This upper part of a levelling foot is screwed under a leg's 212 x 170 mm steel plate, which has M8 threads at (±60, ±71) from the leg's axis, and passes 12 kN to it from a greased iron wedge below. The wedge is 140 mm wide and 76 mm long and must move 19 mm each way along y; an M12 bolt 20 mm below the plate runs through it, 12 mm under its flat top, and needs a bearing at both ends for a pull of 6.3 kN. At (±38, -71) two guide screws with 12 mm shoulders and M10 threads lead down into a ramp, whose flat front, from y = -85 to -57, lies 37 mm below the plate and comes 5.1 mm nearer when the foot is lowered; 150 heads a year are needed.

The head is an upside-down channel, 150 x 170 mm and 31 mm high, milled from cast iron bar. Iron slides well on the greased iron wedge, and 150 a year are too few for a pattern.

- **Roof.** It is 8 mm thick, which puts the wedge's thread in line with the bolt. The steel plate backs it, so the wedge only squeezes it, with 12 kN over 140 x 76 mm, or 1.1 MPa.
- **Walls.** They stand 114 mm apart, the wedge's 76 plus 19 each way, and so also end its travel. Each is 28 mm thick. The bolt's 6.3 kN acts 12 mm below the roof and bends a wall with 76 N m, about 5 MPa beside the screw holes.
- **Height.** At 31 mm the front wall clears the ramp by 0.9 mm when the foot is at its lowest.
- **Guide screws.** Their shoulders sit 11 mm deep in 12.1 mm bores, so side loads don't reach the threads.

The M8 heads are sunk 12 mm into the walls from below.

CAD program (CadQuery, mm):

```python
"""Foot head. The wedge slides under the roof; the walls carry the bolt and end the travel."""

import cadquery as cq

CLEAR = {4: 4.5, 5: 5.5, 6: 6.6, 8: 9, 10: 11, 12: 13.5, 16: 18}
FOOT_W = 150
FOOT_L = 170
FOOT_WALL = 28
HEAD_H, HEAD_ROOF, HEAD_SEAT, HEAD_BORE_D = 31, 8, 19, 15
BOLT_DROP = 20
GUIDE_D = 12
GUIDE_X = 38
GUIDE_SUNK = 11
GUIDE_PLAY = 0.1
WALL_Y = (FOOT_L - FOOT_WALL) / 2
GUIDES = [(x, -WALL_Y) for x in (-GUIDE_X, GUIDE_X)]
HEAD_SCREWS = [(x, y) for x in (-60, 60) for y in (-WALL_Y, WALL_Y)]
FRONT = cq.Workplane("XZ", origin=(0, -FOOT_L / 2, -BOLT_DROP))
# Faces down with y kept; x is mirrored, and the hole patterns are symmetric in x.
UNDER = cq.Workplane(cq.Plane(origin=(0, 0, -HEAD_H), xDir=(-1, 0, 0), normal=(0, 0, -1)))

channel = cq.Workplane("XY", origin=(0, 0, -HEAD_ROOF - HEAD_H)).box(
    FOOT_W, FOOT_L - 2 * FOOT_WALL, HEAD_H, centered=(True, True, False)
)

head = (
    cq.Workplane("XY", origin=(0, 0, -HEAD_H))
    .box(FOOT_W, FOOT_L, HEAD_H, centered=(True, True, False))
    .cut(channel)
    .copyWorkplane(FRONT)
    .pushPoints([(0, 0)])
    .hole(CLEAR[12])
    .copyWorkplane(UNDER)
    .pushPoints(GUIDES)
    .cboreHole(10, GUIDE_D + GUIDE_PLAY, GUIDE_SUNK)
    .copyWorkplane(UNDER)
    .pushPoints(HEAD_SCREWS)
    .cboreHole(CLEAR[8], HEAD_BORE_D, HEAD_H - HEAD_SEAT)
)

result = head
```
